A camera block swings between two cheeks on a pair of stub pivots. This is the one that the wires go through: five of 0.8 mm. 300 a year.

Distances run outward from the block's middle. The block has an 8 mm reamed bore from 11.5 to 18.5, and an M2.5 set screw at 13.7 that points at the pivot's axis. In the cheek sit a twin-lip rubber seal for an 8 mm shaft, from 19.6 to 23.1, and a ball bearing of 8 mm bore, from 23.3 to 26.8, with an inner ring 9.6 mm across. The pivot is pushed in from outside after seal and bearing are in place, so whatever enters the block passes the lips. It must come out again for repair.

It swings 135 degrees each way. A blow on the camera puts 280 N on it, at the block's side. Water and grit reach the part between block and seal. Retaining compound fixes the pivot in the block's bore and seals the 0.02 mm of play there, so that no water enters the block; a weak grade holds the bearing's inner ring on the pivot.

The lips decide most of this shape, since the pivot's inner end is pushed through them. It is turned from 316 stainless, with cone, journal and bore in one chucking so that they run true.

The tip is a cone from 6.4 to 7.98 mm, which opens the lips gently. The set screw needs a flat, but a step would cut the rubber. The flat is therefore only 0.3 mm deep, starts in the cone, and runs out in a 4 mm radius at about 16.2, still inside the block. Tumbling takes off the last sharp edges.

A shoulder 9.5 mm across stands 0.05 mm off the bearing's inner ring and can't reach its outer one. A collar of 10.3 mm follows.

The 4 mm bore passes the five wires, and both its mouths are chamfered. The blow acts 6.5 mm from the bearing's middle and bends the tube with 39 MPa.

The part in FreeCAD (millimetres):

```python
"""Wire trunnion."""

import math

import FreeCAD as App
import Part
from FreeCAD import Vector

TRUNNION_D = 8
PAN_RACE = 26.8
WORM_Y = 28.6
WORM_W = 3
CLUTCH_SINK = 1.3
WHEEL_Y = WORM_Y - WORM_W / 2
CLUTCH_FACE = WHEEL_Y + CLUTCH_SINK
ROOM_Y = 11.5
TRUNNION_TIP = (TRUNNION_D / 2 - 0.8, ROOM_Y - 2)
TRUNNION = [TRUNNION_TIP, (TRUNNION_D / 2 - 0.01, ROOM_Y), (TRUNNION_D / 2 - 0.01, PAN_RACE + 0.05), (4.75, PAN_RACE + 0.05), (4.75, WHEEL_Y), (5.15, WHEEL_Y), (5.15, CLUTCH_FACE)]
TRUNNION_BORE = 4
TRUNNION_FLAT = (3.7, TRUNNION_TIP[1], 18.7, 4)
WIRE_TRUNNION = [
    (TRUNNION_BORE / 2, TRUNNION_TIP[1] + 0.4),
    (TRUNNION_BORE / 2 + 0.4, TRUNNION_TIP[1]),
    *TRUNNION,
    (TRUNNION_BORE / 2 + 0.8, CLUTCH_FACE),
    (TRUNNION_BORE / 2, CLUTCH_FACE - 0.8),
]


def turned(section):
    points = [Vector(x, 0, z) for x, z in section]
    face = Part.Face(Part.makePolygon(points + points[:1]))
    return face.revolve(Vector(0, 0, 0), Vector(0, 0, 1), 360)


def flat(piece, height, start, end, run_out):
    """Mills one flat, on the +x side of a turned piece."""
    y = -5
    arc_start = Vector(height, y, end - run_out)
    arc_mid = Vector(
        height + run_out * (1 - math.sqrt(0.5)),
        y,
        end - run_out * (1 - math.sqrt(0.5)),
    )
    arc_end = Vector(height + run_out, y, end)
    sides = Part.makePolygon([
        arc_end,
        Vector(height + 5, y, end),
        Vector(height + 5, y, start),
        Vector(height, y, start),
        arc_start,
    ])
    arc = Part.Arc(arc_start, arc_mid, arc_end).toShape()
    cutter = Part.Face(Part.Wire(sides.Edges + [arc])).extrude(Vector(0, 10, 0))
    return piece.cut(cutter)


result = flat(turned(WIRE_TRUNNION), *TRUNNION_FLAT)
Part.show(result)
```
